This base guides the slide of a press-die cam unit, 500 a year. It sits on the lower die over a 30 h6 cross key, 4 mm proud, with M10 screws and two 10 mm dowels. Measure x from its front, y from the centre line, z from the underside. The slide's 120° V has its apex line at z = 20 and a blunt edge at z = 22; it brings 50 kN down onto two wear plates, 147 × 25 × 10 mm, centred at x = 94 and 17.5 mm up each slope. Hold-down rails stand at z = 32, outside y = ±31, on M8 screws at x = 55, 95 and 135, y = ±41.5. A front stop, 52 mm wide with 80 mm ears, has its rear face at x = 20 and pushes forwards with 2.7 kN. Two rear stops face the slide at x = 175, y = ±32, and must lift off. The driver, which comes down with the press and pushes the slide, has a tip 25 mm wide that dips to z = 31.2 at the base's rear end. Neighbouring units allow 100 mm of width.

The base has to carry 50 kN straight into the die and hold every guide in line. I mill it from a C45 block, 190 × 100 × 32 mm, and blacken it. Two pockets slanted at 30° take the wear plates; they open square to their floors, so an end mill reaches them, and have 8.5 mm corner radii. Their lowest edge is 13.7 mm up, which leaves 8.7 mm above the 5 mm deep keyway. Between them the floor is cut to 17 mm, 5 mm clear of the V's blunt edge.

At the front I leave an 11 mm wall with a slot behind it. The stop's ears push on that wall, so its screws only hold it in place. At the rear a cross groove catches the stops if their screws work loose, and two slots open to the back let them lift and come away. Four 11 mm holes pass the M10 screws, and the dowel holes are reamed H7.

CAD program (FreeCAD, mm):

```python
"""Base."""

import FreeCAD as App
import Part
from FreeCAD import Vector

SIDES = (-1, 1)
CLEAR = {5: 5.5, 6: 6.6, 8: 9, 10: 11, 12: 13.5}
CBORE = {5: 10, 6: 11, 8: 14, 10: 17}
dowel_d = 10  # ISO 8735 dowels of the die, H7
keyway_w = 30 + 0.04  # for the die's 30 h6 cross keys
small_edge = 0.5
base_l, base_w, base_h, base_chamfer = 190, 100, 32, 2
base_keyway_h = 5
hole_y = 41.5
die_screw_x, dowel_x = (37, 153), 72  # four ISO 4762 M10 screws and two dowels of the lower die
gib_screw_x = (55, 95, 135)
gib_thread = 19  # depth of the M8 holes
notch_w, notch_z, notch_chamfer = 53, 12, 6
wall_t, ear_slot_w, ear_slot_l = 11, 9.5, 81  # front wall, and the slot behind it for the stop's ears
front_screw_y, front_screw_z, front_cbore = 34, 19, 7
ridge_w, ridge_z = 20, 17  # cut down to clear the keel
gate_w, gate_z = 44, 24  # lets keel and driver through the rear wall
groove_z = 27.5  # floor of the groove for the rear stops
leg_slot_w, rear_thread = 13, 15
vee_z, vee_angle = 20, 30
plate_w = 25
plate_t = 10
plate_x, plate_out = 94, 17.5  # middle of a plate: along the base, and up the slope
seat_x, seat_w, seat_r = (12, 168), plate_w + 0.5, 8.5
plate_screw_x = (-50, 50)
plate_thread = 13
rear_x = 175
rear_y = 32
rear_t = base_l - rear_x
leg_t = 9
rear_screw_z = (10, 21)
groove_w = leg_t + 0.5


def seat(side):
    """Middle of a sliding plate's underside, in the base."""
    slope = App.Placement(Vector(plate_x, 0, vee_z), App.Rotation(Vector(1, 0, 0), side * vee_angle))
    return slope * App.Placement(Vector(0, side * plate_out, -plate_t), App.Rotation())


def both_sides(half):
    """Closes the half of an outline that is symmetric about its second axis."""
    return half + [(-a, b) for a, b in reversed(half)]


def block(length, width, height, x=0, y=0, z=0):
    """Box that starts at x and z and has its middle at y."""
    return Part.makeBox(length, width, height, Vector(x, y - width / 2, z))


def edges_at(shape, z):
    """Edges that have their middle at height z."""
    return [e for e in shape.Edges if abs(e.CenterOfMass.z - z) < 1e-6]


base = block(base_l, base_w, base_h)
base = base.makeChamfer(base_chamfer, edges_at(base, base_h / 2))
base = base.makeChamfer(base_chamfer, edges_at(base, 0))
base = base.makeChamfer(small_edge, edges_at(base, base_h))
base = base.cut(block(keyway_w, base_w, base_keyway_h, x=(base_l - keyway_w) / 2))

# Notch and slot for the front stop
y = notch_w / 2
outline = [
    Vector(0, a, b)
    for a, b in both_sides([(y, notch_z), (y, base_h - notch_chamfer), (y + notch_chamfer, base_h)])
]
notch = Part.Face(Part.makePolygon(outline + outline[:1])).extrude(Vector(wall_t, 0, 0))

y, r = ear_slot_l / 2, ear_slot_w / 2
front, middle, back = wall_t, wall_t + r, wall_t + ear_slot_w
ear_outline = [
    Part.Arc(Vector(front, y, notch_z), Vector(middle, y + r, notch_z), Vector(back, y, notch_z)),
    Part.LineSegment(Vector(back, y, notch_z), Vector(back, -y, notch_z)),
    Part.Arc(Vector(back, -y, notch_z), Vector(middle, -y - r, notch_z), Vector(front, -y, notch_z)),
    Part.LineSegment(Vector(front, -y, notch_z), Vector(front, y, notch_z)),
]
ear_slot = Part.Face(Part.Wire([c.toShape() for c in ear_outline])).extrude(Vector(0, 0, base_h))
base = base.cut(notch).cut(ear_slot)

# Trough
for width, floor in (ridge_w, ridge_z), (gate_w, gate_z):
    base = base.cut(block(base_l, width, base_h, z=floor))
for side in SIDES:
    place = seat(side)
    pocket = block(seat_x[1] - seat_x[0], seat_w, base_h, x=seat_x[0] - plate_x)
    pocket = pocket.makeFillet(seat_r, edges_at(pocket, base_h / 2))
    pocket.Placement = place
    base = base.cut(pocket)
    down = place.Rotation.multVec(Vector(0, 0, -1))
    for x in plate_screw_x:
        base = base.cut(Part.makeCylinder(6 / 2, plate_thread, place.multVec(Vector(x, 0, 0)), down))

# Groove and slots for the rear stops
base = base.cut(block(groove_w, base_w, base_h, x=rear_x, z=groove_z))
for side in SIDES:
    base = base.cut(block(rear_t, leg_slot_w, base_h, x=rear_x, y=side * rear_y))

along = Vector(1, 0, 0)
for side in SIDES:
    y = side * hole_y
    holes = [Part.makeCylinder(CLEAR[10] / 2, base_h, Vector(x, y, 0)) for x in die_screw_x]
    holes.append(Part.makeCylinder(dowel_d / 2, base_h, Vector(dowel_x, y, 0)))
    for x in gib_screw_x:
        holes.append(Part.makeCylinder(8 / 2, gib_thread, Vector(x, y, base_h - gib_thread)))
    head = Vector(0, side * front_screw_y, front_screw_z)
    holes.append(Part.makeCylinder(CLEAR[6] / 2, wall_t, head, along))
    holes.append(Part.makeCylinder(CBORE[6] / 2, front_cbore, head, along))
    for z in rear_screw_z:
        end = Vector(rear_x - rear_thread, side * rear_y, z)
        holes.append(Part.makeCylinder(6 / 2, rear_thread, end, along))
    for hole in holes:
        base = base.cut(hole)

result = base.removeSplitter()
Part.show(result)
```
